Close the left side of a machine base, between its sloping front panel and the column behind. It becomes one removable hood with that panel.

Zero is the base's upper left outer edge, level with the beam's middle. Measure forward, inward and down.
- Column: its front face is 68 mm forward.
- Front panel: its inner face stands 510.5 mm forward up to 135 mm below the top, then leans back by 28.7° from upright. Its top flange begins 17 mm inward and ends 428 mm forward. Its corners are rounded to 15 mm, starting 2.5 mm down the slope.
- Deck: level with the top, its edge is 28.3 mm inward.
- Floor: its edge lies 1.5 mm inward, with M3 threads 470 and 90 mm forward, 157 mm down. Its underside is 160 mm down; the bench is at 175 mm.

It carries no load but hands and knocks. 300 a year.

The side is one sheet of steel DC01, 1.5 mm thick, which brings its outer face flush with the base's edge. Steel also welds readily to a steel panel, and the two are powder coated together.

The top edge is bent to a 15 mm outer radius, so it continues the panel's rounded corners. The flange then runs 28 mm inward and ends 0.3 mm from the deck. Forward of the deck it narrows to 16.7 mm, beside the panel's own flange.

The front edge follows the panel's inner face: upright at first, then leaning back, so the weld has a close joint up to the shoulder. Round the shoulder the joint opens, to about 2 mm at the top, because the panel's corner starts 2.5 mm down the slope. This short stretch is filled with weld over a copper backing bar, and ground flush before coating. The rear edge stops 0.3 mm from the column. The lower edge, 161 mm down, just hides the floor.

Two 3.4 mm holes meet the floor's threads. Laser cutting makes the slanted outline at no extra cost, and one bend completes the part.

The part in build123d (millimetres):

```python
"""Left front side."""

import math
from collections import namedtuple
from build123d import *

UP, DOWN, RIGHT, LEFT, BACK, FRONT = (Vector(v) for v in ((0, 0, 1), (0, 0, -1), (1, 0, 0), (-1, 0, 0), (0, 1, 0), (0, -1, 0)))
Thread = namedtuple("Thread", "pitch clear bore sink cone")
THREADS = {2.5: Thread(0.45, 2.9, 5, 3, 5.6), 3: Thread(0.5, 3.4, 6.5, 3.5, 6.72), 4: Thread(0.7, 4.5, 8, 4.5, 8.96), 5: Thread(0.8, 5.5, 10, 5.4, 11.2), 6: Thread(1, 6.6, 11, 6.5, 13.44), 8: Thread(1.25, 9, 14, 8.5, 17.92)}
SHEET = 1.5
SEAM = 0.3
BASE_W = 690
BASE_FRONT = -512
FOOT_H, SKIRT_Z, DECK_Z, KNEE_Z, BROW_Y = 15, 14, 175, 40, -438
SHOULDER_R, BROW_FLANGE_W = 15, 656
SLOPE = math.degrees(math.atan2(BROW_Y - BASE_FRONT, DECK_Z - KNEE_Z))
FLOOR_T = 6
DECK_FRONT = -428
SIDE_SCREW_Z = FOOT_H + FLOOR_T / 2
FRONT_SIDE_SCREW_YS = (-470, -90)
FRAME_W = 694
COLUMN_T = 30
COLUMN_W = 136
INSIDE_W = FRAME_W - 2 * COLUMN_T


def facing(point, way):
    return Location(Plane(origin=point, z_dir=way))


def block(xs, ys, zs, mode=Mode.ADD):
    with Locations(tuple(sum(ends) / 2 for ends in (xs, ys, zs))):
        Box(*(abs(b - a) for a, b in (xs, ys, zs)), mode=mode)


def drilled(points, way, d, depth):
    with Locations(*(facing(p, way) for p in points)):
        Cylinder(d / 2, depth, align=(Align.CENTER, Align.CENTER, Align.MAX), mode=Mode.SUBTRACT)


def cleared(points, way, m, depth):
    drilled(points, way, THREADS[m].clear, depth)


def make_right_front_side():
    """Its origin is on the base's upper corner, level with the beam's middle; its front edge follows the back of the panel."""
    lean, inner = math.tan(math.radians(SLOPE)), BASE_FRONT + SHEET
    knee = KNEE_Z - DECK_Z - SHEET * math.tan(math.radians(SLOPE / 2))
    with BuildPart(mode=Mode.PRIVATE) as form:
        block((-COLUMN_T - SHEET, 0), (inner, -COLUMN_W / 2 - SEAM), (SKIRT_Z - DECK_Z, 0))
        fillet(form.edges().filter_by(Axis.Y).group_by(Axis.Z)[-1].sort_by(Axis.X)[-1], SHOULDER_R)
        with BuildSketch(Plane.YZ):
            Polygon((inner, knee), (inner - knee * lean, 0), (inner, 0), align=None)
        extrude(amount=-BASE_W, mode=Mode.SUBTRACT)
        block((-BASE_W, (INSIDE_W - BASE_W) / 2), (inner, 0), (-DECK_Z, 0), Mode.SUBTRACT)
        block((-BASE_W, (BROW_FLANGE_W - BASE_W) / 2 + SEAM), (inner, DECK_FRONT + SEAM), (-DECK_Z, 0), Mode.SUBTRACT)
    skin = [face for face in form.faces() if face.normal_at().dot(Vector(1, 0, 1)) > 0.9]
    with BuildPart() as side:
        thicken(skin, -SHEET)
        cleared([(0, y, SIDE_SCREW_Z - DECK_Z) for y in FRONT_SIDE_SCREW_YS], RIGHT, 3, SHEET)
    return side.part


with BuildPart() as side:
    add(mirror(make_right_front_side(), Plane.YZ, mode=Mode.PRIVATE))

result = side.part
```
